This part stiffens the deck of a driverless sweeper where its steering column is bolted on. All sizes are from the steering axis.

The deck is 4 mm steel and lies directly above. Its 100.3 mm hole centres the column. Under the deck two steel tubes, 40 mm square, run fore and aft; their inner faces are 73 mm to either side. The column comes up from below with a 100 mm spigot, a 134 mm flange and six M8 screws on a 118 mm circle, the first straight ahead. The screws come down through the deck. The next cross member is 125 mm ahead. Behind, two M8 weld nuts for the sensor mast sit under the deck, 102 mm back and 42 mm to either side; their corners reach to 94 mm from the axis.

When the front wheel hits a kerb, 8.6 kN push it rearward, 280 mm below the deck's underside. That blow has to reach the tubes. Outdoor use; 120 a year.

The kerb puts 8.6 kN × 0.28 m = 2.4 kN·m into the bolted joint. The 4 mm deck alone would dish. A 12 mm plate under it is (12/4)² = 9 times as strong in bending.

The plate is 146 mm wide, so it fills the gap between the tubes and is welded to both, along 176 mm on each side. That length leaves 37.5 mm of metal ahead of the bore, where the front screw pulls hardest, and behind it, where the flange presses up. It ends 37 mm short of the cross member, and 6 mm short of the mast's weld nuts, so it can't grow to the rear.

The bore is 101 mm. It clears the spigot, so that only the deck's hole centres the column. Six 9 mm holes pass the M8 screws.

S235 welds readily to tubes and deck. Laser cutting gives outline and bore, and the screw holes are drilled. The joint still needs a pull test at the full 8.6 kN.

The part in CadQuery (millimetres):

```python
"""Steering plate. Doubles the deck between the long tubes, and leads a blow on the front wheel into them."""

import cadquery as cq

CLEAR = {3: 3.4, 4: 4.5, 5: 5.5, 6: 6.6, 8: 9, 10: 11}  # ISO 273 medium
BEAM = (40, 40, 4)
LONG_Y = 93
STEER_PILOT = 100
STEER_PCD = 118
STEER_PLATE = (176, 12)

length, thick = STEER_PLATE

result = (
    cq.Workplane("XY")
    .rect(length, 2 * (LONG_Y - BEAM[0] / 2))
    .circle((STEER_PILOT + 1) / 2)
    .polarArray(STEER_PCD / 2, 0, 360, 6)
    .circle(CLEAR[8] / 2)
    .extrude(thick)
)
```
